The digging head of a sewer robot hangs on a bolted flange. A pair of upright brackets joins the head's parts to it, with inner faces 88 mm from the middle. Sizes run aft (x) and up (z) from the auger's axis.

- Flange: front face at x 397, from z -175 to 25.
- Blade: rear face at x 245, z -224 to -13; top face at z -5, x 182 to 245.
- Hood: outside radius 172 about the axis, from 11 to 80 degrees above the aft horizontal.
- Mast plate: between the brackets, 12 mm thick, leaning 20 degrees aft, rear face 132 mm from the axis, reaching 479 mm up the mast.
- Keep clear of a motor cowl that starts 146 mm from the axis, square to the mast, from 305 mm up.
- Loads on the pair: 3.3 kN push on the blade; 440 N·m from the auger drive, through the mast.
- Wet, sandy; 80 a year.

Four parts at odd angles have to meet in the right places. One flat plate can hold them all: its outline becomes the welding jig. It is laser-cut from 12 mm 304, and the same blank serves both sides.

The edges follow the neighbours. The rear edge stands on the flange for 180 mm, a step sits on the blade's top and back, and an arc of 172 mm radius carries the hood. Above, the plate narrows to a rail 24 mm deep along the mast plate's edge. Half of it stands ahead of the mast plate and stiffens it. The rail's rear edge is flush with the mast, 14 mm clear of the cowl.

A window of 90 × 110 mm takes out 0.9 kg. About 1030 mm² remain above and below it, so 1.65 kN of push is under 2 MPa there, before bending. The window's corners have a radius of 25 mm.

The part in OpenSCAD (millimetres):

```openscad
// Head bracket. Joins blade, hood and mast to the head's flange; its top is the mast's edge rail.
//
// Drawn flat, with x aft and y up; the auger's axis lies at AUGER, not at the origin.

$fn = 96;

ARM_FRONT = -28;
BLADE_FRONT = -253;
BLADE_TOP = 270;
BLADE_BACK = -195;  // front face of the blade's back plate, which is BACK_T thick
HEAD_FLANGE_T = 10;
BRACKET_T = 12;
AUGER = [-435, 275];
HOOD_R = 168;
HOOD_T = 4;
HOOD_ARC = [11, 80];
RIB_H = 19;
MAST_LEAN = 20;
MAST_FRONT = 108;
MAST_BACK = 132;
MAST_TOP = 479;
BACK_T = 5;
TOP_END = BLADE_BACK + BACK_T;
HEAD_FLANGE_X = ARM_FRONT - HEAD_FLANGE_T;
eps = 0.1;

function polar(r, angle, about = [0, 0]) = about + r * [cos(angle), sin(angle)];

// n across the mast, m along it, both from the auger's axis
function on_mast(n, m) =
    AUGER + [n * cos(MAST_LEAN) + m * sin(MAST_LEAN), m * cos(MAST_LEAN) - n * sin(MAST_LEAN)];

function unit(v) = v / norm(v);

// Points of an arc of radius r at corner b, on the way from a to c
function arc(a, b, c, r) =
    let (
        u = unit(b - a),
        v = unit(c - b),
        turn = atan2(u[0] * v[1] - u[1] * v[0], u * v),
        side = sign(turn),
        centre = b - u * r * tan(abs(turn) / 2) + side * r * [-u[1], u[0]],
        start = atan2(u[1], u[0]) - 90 * side,
        steps = max(2, ceil($fn * abs(turn) / 360))
    )
    [for (i = [0 : steps]) polar(r, start + turn * i / steps, centre)];

// A face through corners [x, y] or [x, y, radius]
module outline(corners) {
    n = len(corners);
    xy = [for (c = corners) [c[0], c[1]]];
    polygon([
        for (i = [0 : n - 1])
            each len(corners[i]) > 2
                ? arc(xy[(i + n - 1) % n], xy[i], xy[(i + 1) % n], corners[i][2])
                : [xy[i]]
    ]);
}

module window(x0, x1, y0, y1, r) {
    translate([x0 + r, y0 + r])
        offset(r = r)
            square([x1 - x0 - 2 * r, y1 - y0 - 2 * r]);
}

difference() {
    linear_extrude(BRACKET_T)
        outline([
            [TOP_END, 110],
            [HEAD_FLANGE_X, 110],
            [HEAD_FLANGE_X, 290],
            [-150, 320, 40],
            concat(on_mast(MAST_BACK, 280), 30),
            concat(on_mast(MAST_BACK, MAST_TOP), 3),
            concat(on_mast(MAST_FRONT, MAST_TOP), 3),
            concat(on_mast(MAST_FRONT, 190), 20),
            concat(polar(HOOD_R + RIB_H + 8, 60, AUGER), 60),
            polar(HOOD_R + RIB_H - 3, 76, AUGER),
            polar(HOOD_R, 76, AUGER),
            polar(HOOD_R, HOOD_ARC[0], AUGER),
            [BLADE_FRONT, BLADE_TOP + 15],
            [BLADE_FRONT, BLADE_TOP],
            [TOP_END, BLADE_TOP]
        ]);
    translate([AUGER[0], AUGER[1], -eps])
        cylinder(r = HOOD_R + HOOD_T, h = BRACKET_T + 2 * eps, $fn = 360);
    translate([0, 0, -eps])
        linear_extrude(BRACKET_T + 2 * eps)
            window(-165, -75, 145, 255, 25);
}
```
